Design the link between a robot's shoulder and elbow, whose parallel axes are 365 mm apart. Light weight matters. Datum: the forearm's middle plane is y = 0; the link lies on the minus side.

- Shoulder gear: output face y = −110, 110 mm across, sixteen M5 threads on 100 mm. Elbow gear: −101, 86 mm, sixteen M4 on 77 mm.
- The gears' fixed rings, 142 and 110 mm across, must turn free inside the link.
- Fixed stop blocks on them, at 65 and 51 mm radius, reach y = −113 and −102. The link must meet their buffers past 235° and 285° of travel.
- With the link upright and the forearm level, a 5 mm gauge pin must pass through the link into each block, behind the axis at 66 and 51 mm radius, to set the joint's zero.
- On each axis: a 42 × 4 mm shaft seal and a 30 mm cable tube. O-rings of 84 and 65 mm bore and 1.5 mm cord seal the gears' output faces. A 21 mm harness runs between the tubes; hands must reach it.
- Loose covers seat at y = −153 and −144.

Torque peaks at 395 N m at the shoulder and 178 at the elbow. 210 N acts at up to y = 168. 800 a year.

The load acts beside the link, so the link is twisted as well as bent. A closed box resists both and gives the harness its way.

I sand cast it in A356, at 800 a year. The core stands in the two cover openings and is steadied at a hatch on the inner side. Those openings then give access to the gear bolts, the harness and its clamp.

The side walls are about 7 mm. Between the openings the box is about 118 mm wide and 56 deep, with well-rounded corners, so 395 N m bends it with only some 8 MPa. Casting and stiffness set the wall there, not strength.

Each gear sits in a recess 3 mm deep, against a 10 mm hub with seats for seal and tube. Round the hub a milled groove gives the stop block its way. The metal left between the groove's ends is the lug, 12 mm thick at the shoulder and 14 at the elbow.

Both sides are milled. Two M6 bosses stand on the outer face.

The model, in CadQuery:

```python
"""Upper arm."""

import math
import cadquery as cq

ARM = 365
STOCK = 3  # on the machined faces of castings
LEAD_IN = 0.5
BOND = 0.06
PITCH = {4: 0.7, 6: 1}
PILOT = 3  # depth of the recess that centres a link on its gear
X, Y, Z = cq.Vector(1, 0, 0), cq.Vector(0, 1, 0), cq.Vector(0, 0, 1)


def face(x, y, z, out):
    return cq.Plane((x, y, z), X, out)


def circle_of(count, d, first=0):
    return [(d / 2 * math.cos(a), d / 2 * math.sin(a)) for a in (math.radians(first + 360 * k / count) for k in range(count))]


def centred(wide, high, r):
    return cq.Sketch().rect(wide, high).vertices().fillet(r)


HUB_SEAL_WIDE = 4
TUBE_LIP = 1
GROOVE_WIDE = 2.1
GROOVE_DEEP = 1.15
NOSE_SEAL, TUBE, TUBE_BORE = 42, 30, 28
HUB_WALL = 10
LUG_PAD = 42
ZERO_PIN = 5
SHOULDER_RANGE, ELBOW_RANGE = (-100, 135), (-119 - 90, 166 - 90)  # forward from upright, down from level

# Each pair is for the shoulder and the elbow
OUTPUT = (-110, -101)
SPLINE = (110, 86)
CUP = (82, 63)
RING_CIRCLE = (132, 102)
SPLINE_SPOTS = (circle_of(16, 100, 11.25), circle_of(16, 77))
SCREW_CLEAR, SCREW_SINK = (5.5, 4.5), (9.5, 8)
STOP_CIRCLE, STOP_GROOVE = (130, 102), (16, 12)
STOP_FLOOR, LUG_TOP = (-114, -103), (-99, -92)
STOP_TURN = (180 + sum(SHOULDER_RANGE) / 2, 180 - sum(ELBOW_RANGE) / 2)
LUG = (12, 14)
GEAR_ROOM = [circle + groove for circle, groove in zip(STOP_CIRCLE, STOP_GROOVE)]
SPLINE_ROOM = [circle - groove + 1 for circle, groove in zip(STOP_CIRCLE, STOP_GROOVE)]

ARM_R = (81, 64)
ARM_FRONT, ARM_BACK = [(-82, 100), (-79, 200), (-73, 290)], [(52, 318), (44, 275), (40, 205), (42, 140), (52, 85)]
ARM_SKIN = ([(16, 103, 0), (6, 107, 0), (0.3, 117, 0)], [(0.3, 117, 0), (0, 126, 0)], [(0, 126, 0), (0.6, 144, 10)],
            [(0.6, 144, 10), (5, 152, 11), (14, 162, 12)], [(14, 162, 12), (23, 164.6, 12), (36, 166, 12)])
ARM_ROOM = ([(20, 109, 0), (7, 118, 0)], [(7, 118, 0), (7, 142, 10)], [(7, 142, 10), (20, 156, 9)])
ARM_HUBS = ([(60, 78.5, 78.5), (80, 79, 82), (100, 79.5, 89), (120, 80, 100)],  # distance, radius, reach along the arm
            [(68, 61.6, 61.6), (86, 62.1, 68), (103, 62.5, 90), (120, 63, 122)])
DISH = [(29, 160.5, 0), (15, 170, 0)]  # the shallow hollow over the shoulder
ARM_SEATS = (face(0, -153, 0, -Y), face(0, -144, ARM, -Y))
ARM_COVER_ARCS = (((0, -8), 94), ((0, 4), 69))  # centre and radius of the seam across the arm
ARM_COVER_SCREWS = ([(-49, 59), (25, 72), (11, -64)], [(9, 44), (-43, -40), (23, -53)])
ARM_WINDOWS = (56, 44)
ARM_BOSSES, ARM_BOSS_TOP = [(-63, 218), (28, 218)], 159
ARM_OUTPUTS = [face(0, OUTPUT[end], end * ARM, -Y) for end in (0, 1)]
ARM_CLAMP = cq.Plane((-19, -147, 124), Z, Y)  # a boss for the harness clamp
ARM_HATCH = face(-19, -102.5, 128, Y)  # on the inner side, over the clamp
SIDE_SIZE, SIDE_WINDOW = (94, 56), (70, 46)
SIDE_SCREWS = [(-41, -13), (41, -13), (41, 13), (-41, 13)]
ARM_EARTH = face(-26, OUTPUT[0] - HUB_WALL, -8, -Y)


def rod(plane, d, z0, z1, spot=(0, 0), d1=None):
    """A cylinder or cone along a plane's normal."""
    foot = plane.toWorldCoords((*spot, z0))
    if d1 is not None:
        return cq.Solid.makeCone(d / 2, d1 / 2, z1 - z0, foot, plane.zDir)
    return cq.Solid.makeCylinder(d / 2, z1 - z0, foot, plane.zDir)


def prism(plane, outline, z0, z1, taper=0):
    return cq.Workplane(plane).workplane(offset=z0).placeSketch(outline).extrude(z1 - z0, taper=taper)


def skin(outline, *bands):
    """A body lofted through outline(*row): smooth within each band of rows, with a crease from band to band."""
    sides = [f for band in bands for f in cq.Solid.makeLoft([outline(*row) for row in band]).Faces()
             if f.geomType() != "PLANE"]
    first, last = [cq.Face.makeFromWires(outline(*row)) for row in (bands[0][0], bands[-1][-1])]
    return cq.Solid.makeSolid(cq.Shell.makeShell([first, *sides, last])).fix()


def drilled(plane, spots, d, full, core, deep):
    """Holes of diameter d down to full, and of the drill's diameter core down to deep, with its point."""
    point = core / 2 * math.tan(math.radians(20))
    tool = (
        cq.Workplane("XZ")
        .polyline([(0, 0.2), (d / 2, 0.2), (d / 2, -full), (core / 2, -full), (core / 2, -deep), (0, -deep - point)])
        .close()
        .revolve(360, (0, 0), (0, 1))
        .val()
    )
    return cq.Workplane(plane).pushPoints(spots).eachpoint(lambda loc: tool.moved(loc), True)


def tapped(plane, spots, d, depth, through=False):
    pitch = PITCH[d]
    full = depth + 2 * pitch if through else depth
    return drilled(plane, spots, d, full, d - pitch, depth + (3.5 if through else 2) * pitch)


def arm_outline(inset, out, fall):
    """Round about shoulder and elbow, and bowed forward between them."""
    def at(x, z):
        return cq.Vector(x, fall * z / ARM - out, z)

    def rim(end, a):
        r = ARM_R[end] - inset
        return at(r * math.cos(math.radians(a)), end * ARM + r * math.sin(math.radians(a)))

    def way(a):
        return (at(math.sin(math.radians(a)), -math.cos(math.radians(a))) - at(0, 0)).normalized()

    def flank(points, first, last):
        steps = [0.0]
        for a, b in zip(points, points[1:]):
            steps.append(steps[-1] + (b - a).Length)
        return cq.Edge.makeSpline(points, tangents=[way(first), way(last)], parameters=steps, scale=False)

    return cq.Wire.assembleEdges([
        cq.Edge.makeThreePointArc(rim(0, 24), rim(0, -90), rim(0, 181)),
        flank([rim(0, 181), *(at(x + inset, z) for x, z in ARM_FRONT), rim(1, 171)], 181, 171),
        cq.Edge.makeThreePointArc(rim(1, 171), rim(1, 90), rim(1, -18)),
        flank([rim(1, -18), *(at(x - inset, z) for x, z in ARM_BACK), rim(0, 24)], -18, 24),
    ])


def flared(out, r, reach, narrow, skew):
    """The section of a barrel that flares toward +z into its link."""
    points = []
    for k in range(13):
        a = k * math.pi / 12
        swell = r + (reach - r) * math.sin(a) ** narrow
        points.append(cq.Vector(swell * math.cos(a) + (swell - r) * skew, -out, swell * math.sin(a)))
    pull = Z * (r * math.pi / 12)
    return cq.Wire.assembleEdges([
        cq.Edge.makeThreePointArc(points[-1], cq.Vector(0, -out, -r), points[0]),
        cq.Edge.makeSpline(points, tangents=[pull, -pull], parameters=[float(k) for k in range(13)], scale=False),
    ])


def stop_plane(end, y):
    """Its x points to the middle of the stop's lug."""
    turn = math.radians(STOP_TURN[end])
    return cq.Plane((0, y, end * ARM), (math.cos(turn), 0, -math.sin(turn)), Y)


def stop_groove(end):
    """The stop block's way through the range. The metal that is left between its ends, toward x, is the lug."""
    r, half = STOP_CIRCLE[end] / 2, STOP_GROOVE[end] / 2
    a = (LUG[end] + STOP_GROOVE[end]) / STOP_CIRCLE[end]
    c, s = math.cos(a), math.sin(a)
    inner, outer = r - half, r + half
    tip = (r * c + half * s, r * s - half * c)
    return (
        cq.Workplane(stop_plane(end, STOP_FLOOR[end]))
        .moveTo(outer * c, outer * s)
        .threePointArc((-outer, 0), (outer * c, -outer * s))
        .threePointArc((tip[0], -tip[1]), (inner * c, -inner * s))
        .threePointArc((-inner, 0), (inner * c, inner * s))
        .threePointArc(tip, (outer * c, outer * s))
        .close()
        .extrude(LUG_TOP[end] - STOP_FLOOR[end])
    )


def drive_hub(end):
    """Gear room, pilot recess, O-ring groove, and seats of shaft seal and cable tube."""
    pilot, groove = SPLINE[end] / 2, CUP[end] / 2 + 1
    seal, tube, bore = NOSE_SEAL / 2, (TUBE + BOND) / 2, TUBE_BORE / 2
    spline_room, gear_room = SPLINE_ROOM[end] / 2, GEAR_ROOM[end] / 2
    lug, mouth = LUG_TOP[end] - OUTPUT[end], -ARM_HUBS[end][0][0] - OUTPUT[end]
    return (
        cq.Workplane("XY", origin=(0, OUTPUT[end], end * ARM))
        .polyline([
            (0, -HUB_WALL - STOCK), (32, -HUB_WALL - STOCK), (32, -HUB_WALL),
            (bore + 0.8, -HUB_WALL), (bore, 0.8 - HUB_WALL), (bore, TUBE_LIP - HUB_WALL),
            (tube, TUBE_LIP - HUB_WALL), (tube, -HUB_SEAL_WIDE - LEAD_IN), (tube + LEAD_IN, -HUB_SEAL_WIDE),
            (seal, -HUB_SEAL_WIDE), (seal, -LEAD_IN), (seal + LEAD_IN, 0),
            (groove, 0), (groove, -GROOVE_DEEP), (groove + GROOVE_WIDE, -GROOVE_DEEP), (groove + GROOVE_WIDE, 0),
            (pilot, 0), (pilot, PILOT - LEAD_IN), (pilot + LEAD_IN, PILOT),
            (spline_room, PILOT), (spline_room, lug), (gear_room, lug), (gear_room, mouth), (0, mouth),
        ])
        .close()
        .revolve(360, (0, 0), (0, 1))
    )


def cast_gear_room(end):
    """As cast, with a pad left standing for the stop's lug."""
    floor, d = OUTPUT[end] + PILOT, GEAR_ROOM[end]
    plane = stop_plane(end, floor)
    lug = rod(plane, LUG_PAD + 2, 0, LUG_TOP[end] - floor + STOCK, (d / 2 - STOCK, 0), LUG_PAD)
    return rod(plane, d - 2 * STOCK - 3, STOCK, -ARM_HUBS[end][0][0] - floor + 1, d1=d - 2 * STOCK + 1).cut(lug)


def upper_arm_body():
    shoulder = skin(lambda *row: flared(*row, 4, -0.25), ARM_HUBS[0])
    elbow = skin(lambda *row: flared(*row, 6, 0.45), ARM_HUBS[1])
    body = (
        cq.Workplane(obj=skin(arm_outline, *ARM_SKIN))
        .cut(skin(arm_outline, DISH))
        .union(shoulder)
        .union(cq.Workplane(obj=elbow).rotate((0, 0, 0), (0, 1, 0), 180).translate((0, 0, ARM)))
    )
    for spot in ARM_BOSSES:
        body = body.union(rod(cq.Plane.named("XZ"), 17, 134, ARM_BOSS_TOP, spot, 15))
    body = body.union(prism(ARM_HATCH, centred(*(size + 2 for size in SIDE_SIZE), 15), -6, STOCK, taper=5))
    for end in (0, 1):
        body = body.cut(cast_gear_room(end))
    return body


def arm_window(end, z0, z1):
    seat = ARM_SEATS[end]
    return rod(seat, 2 * ARM_WINDOWS[end], z0, z1).cut(*[rod(seat, 12, z0, z1, spot) for spot in ARM_COVER_SCREWS[end]])


def upper_arm_room():
    room = cq.Workplane(obj=skin(arm_outline, *ARM_ROOM))
    for end in (0, 1):
        centre, r = ARM_COVER_ARCS[end]
        room = room.cut(rod(ARM_OUTPUTS[end], GEAR_ROOM[end] + 10, -20, HUB_WALL + 2))
        room = room.cut(rod(ARM_SEATS[end], 2 * r + 14, -5, 20, centre))
        for spot in ARM_COVER_SCREWS[end]:
            room = room.cut(rod(ARM_SEATS[end], 12, -13, 0, spot))
        room = room.union(arm_window(end, -8, 18))
    room = room.cut(rod(ARM_CLAMP, 12, -10, 2, d1=10))
    room = room.union(prism(ARM_HATCH, centred(*SIDE_WINDOW, 10), -8, STOCK + 1))
    for spot in ARM_BOSSES:
        room = room.cut(rod(cq.Plane.named("XZ"), 16, 142, 170, spot))
    return room


piece = upper_arm_body().cut(upper_arm_room())

for end in (0, 1):
    seat, output = ARM_SEATS[end], ARM_OUTPUTS[end]
    centre, r = ARM_COVER_ARCS[end]
    screws = cq.Workplane(output).workplane(offset=-0.2).pushPoints(SPLINE_SPOTS[end])
    heads = cq.Workplane(output).workplane(offset=HUB_WALL).pushPoints(SPLINE_SPOTS[end])
    pin_depth = STOP_FLOOR[end] - seat.origin.y
    piece = (
        piece.cut(drive_hub(end), clean=False)
        .cut(stop_groove(end), clean=False)
        .cut(screws.circle(SCREW_CLEAR[end] / 2).extrude(HUB_WALL + 0.7), clean=False)
        .cut(heads.circle(SCREW_SINK[end] / 2).extrude(STOCK + 0.2), clean=False)
        .cut(rod(seat, 2 * r, 0, 17, centre), clean=False)
        .cut(tapped(seat, ARM_COVER_SCREWS[end], 4, 9), clean=False)
        .cut(drilled(seat, [(RING_CIRCLE[end] / 2, 0)], ZERO_PIN, pin_depth, ZERO_PIN - 0.2, pin_depth + 1.5), clean=False)
    )

result = (
    piece.cut(prism(ARM_HATCH, centred(*(size + 4 for size in SIDE_SIZE), 16), 0, STOCK + 1), clean=False)
    .cut(tapped(ARM_HATCH, SIDE_SCREWS, 4, 7, through=True), clean=False)
    .cut(rod(ARM_CLAMP, 14, 0, STOCK + 0.2), clean=False)
    .cut(tapped(ARM_CLAMP, [(0, 0)], 4, 8), clean=False)
    .cut(tapped(ARM_EARTH, [(0, 0)], 4, 6), clean=False)
    .cut(tapped(face(0, -ARM_BOSS_TOP, 0, -Y), ARM_BOSSES, 6, 9), clean=False)
)
```
